At the outer end of each drone arm, a round tube of 20 mm sits in a motor mount. This piece presses the tube up into the mount from below. With four arms and 500 drones, we need 2,000 a year.

Datum: the tube's axis, y across it, z up. The mount has a pocket for the piece, open below, 11.4 mm along the tube and 37.4 mm across, with round ends. The pocket's roof is at z = +0.5. Two M3 threads go up from there at y = ±13, and their screws pull with up to 2 kN each. The tube must be gripped before the piece reaches the roof.

The tube must not turn. Its wall has a 2.6 mm hole at the bottom, on the pocket's centre, closed inside by a lining, for a 2.5 x 5 mm dowel that stands 1.4 mm into it. The dowel must not fall out. Nothing may hang lower than z = -18, the underside of the drone's body.

The screws set the load: 4 kN together, on a piece only 11 mm wide. I mill it from 6061-T6 bar and anodise it.

Its plan follows the pocket with 0.2 mm of play all round. The top stops at z = -0.5, which leaves a 1 mm gap to the roof, so the screws' force goes into the tube.

The half bore is 20 mm, and 5 mm of metal remains under the tube. If the tube presses evenly, that bridge works as a band: 11 x 5 mm less the dowel's hole leaves 45 mm², and 2,000 N gives about 45 MPa. A tube 0.1 mm under size bears at the bottom first, but the bridge then bends only until it lies round the tube. From a radius of 10 mm to 9.95 its curvature grows by 0.0005 per mm, and 69,000 MPa x 2.5 mm x 0.0005 per mm adds about 86 MPa. That makes about 130 MPa under the tube, and 6061-T6 yields at about 276 MPa, so 5 mm is enough.

The dowel is pressed into a blind 2.48 mm hole. Shut in between the hole's floor and the tube's lining, it can't drop out. A narrower drilled end below it leaves 0.9 mm of floor.

The screw heads sink 6 mm into the underside, in 6 mm counterbores, so nothing hangs below z = -15.

The model, in CadQuery:

```python
"""Saddle. Drawn up against the tube from below"""

import cadquery as cq

M3_CLEAR = 3.2
TUBE_D = 20
CLAMP_GAP = 1
DOWEL_L = 5
DOWEL_SEAT = 2.48
DOWEL_PROUD, DOWEL_DRILL, DOWEL_SUMP = 1.4, 2.3, 0.5  # shut in between the sleeve and the floor of its hole
DOWEL_Z = DOWEL_PROUD - DOWEL_L - TUBE_D / 2
SADDLE_W = 11
SADDLE_PITCH = 26
SADDLE_SINK = (6, 6)
SADDLE_BACK = 15  # 5 thick under the tube, so that it stays elastic with 2 kN in each screw
SADDLE_HOLES = [(0, s * SADDLE_PITCH / 2) for s in (1, -1)]


def dowel_hole():
    """Blind, and reamed as deep as the dowel goes; z = 0 on the tube's axis."""
    return (
        cq.Workplane("XZ")
        .polyline([
            (0, 0),
            (0, DOWEL_Z - DOWEL_SUMP),
            (DOWEL_DRILL / 2, DOWEL_Z - DOWEL_SUMP),
            (DOWEL_DRILL / 2, DOWEL_Z),
            (DOWEL_SEAT / 2, DOWEL_Z),
            (DOWEL_SEAT / 2, 0),
        ])
        .close()
        .revolve(360, (0, 0, 0), (0, 1, 0))
    )


tube = cq.Workplane("YZ").circle(TUBE_D / 2).extrude(SADDLE_W, both=True)

saddle = (
    cq.Workplane("XY", origin=(0, 0, -SADDLE_BACK))
    .slot2D(SADDLE_PITCH + SADDLE_W, SADDLE_W, 90)
    .extrude(SADDLE_BACK - CLAMP_GAP / 2)
    .cut(tube)
    .cut(dowel_hole())
    .faces("<Z")
    .workplane()
    .pushPoints(SADDLE_HOLES)
    .cboreHole(M3_CLEAR, *SADDLE_SINK)
)

result = saddle
```
